Countersunk M3 screws, with 90 degree heads of 6 mm, fasten the ends of a quadcopter's two phenolic plates to posts. This part seats each head and spreads its pull of about 1,000 N over the plate, whose hole is 3.2 mm. The nearest plate edge is 4.4 mm from the screw's axis. It is in plain view, and gets knocked and wet. 2,400 are needed a year.

With 4.4 mm to the edge, an 8 mm diameter is about as wide as the plate allows. It spreads the 1,000 N over some 42 mm², or 24 MPa, which is gentle on laminate. The plate itself then needs no countersink near its edge.

The seat is a 90 degree cone, 6.1 mm wide at the top, and the screw's head stands a little proud of it. At 2.2 mm high, the washer keeps 0.75 mm of full bore under the cone. The upper rim is rounded to 0.8 mm, so that it glances off what it hits.

Aluminium 6061-T6 is light and takes an anodised colour. The whole shape is round, so it is turned, countersunk and parted off the bar in one set-up, then tumbled.

The model, in FreeCAD:

```python
"""Dress washer."""

import FreeCAD as App
import Part
from FreeCAD import Vector

M3_CLEAR = 3.2
WASHER_SINK_D = 6.1
WASHER_D, WASHER_H, WASHER_R = 8, 2.2, 0.8

washer = Part.makeCylinder(WASHER_D / 2, WASHER_H)
top_edges = [e for e in washer.Edges if e.BoundBox.ZMin > WASHER_H / 2]
washer = washer.makeFillet(WASHER_R, top_edges)

# 90 degree countersink: the cone is as deep as its radius
sink_r = WASHER_SINK_D / 2
hole = Part.makeCylinder(M3_CLEAR / 2, WASHER_H + 2, Vector(0, 0, -1))
sink = Part.makeCone(0, sink_r, sink_r, Vector(0, 0, WASHER_H - sink_r))
washer = washer.cut(hole).cut(sink)

result = washer.removeSplitter()
Part.show(result)
```
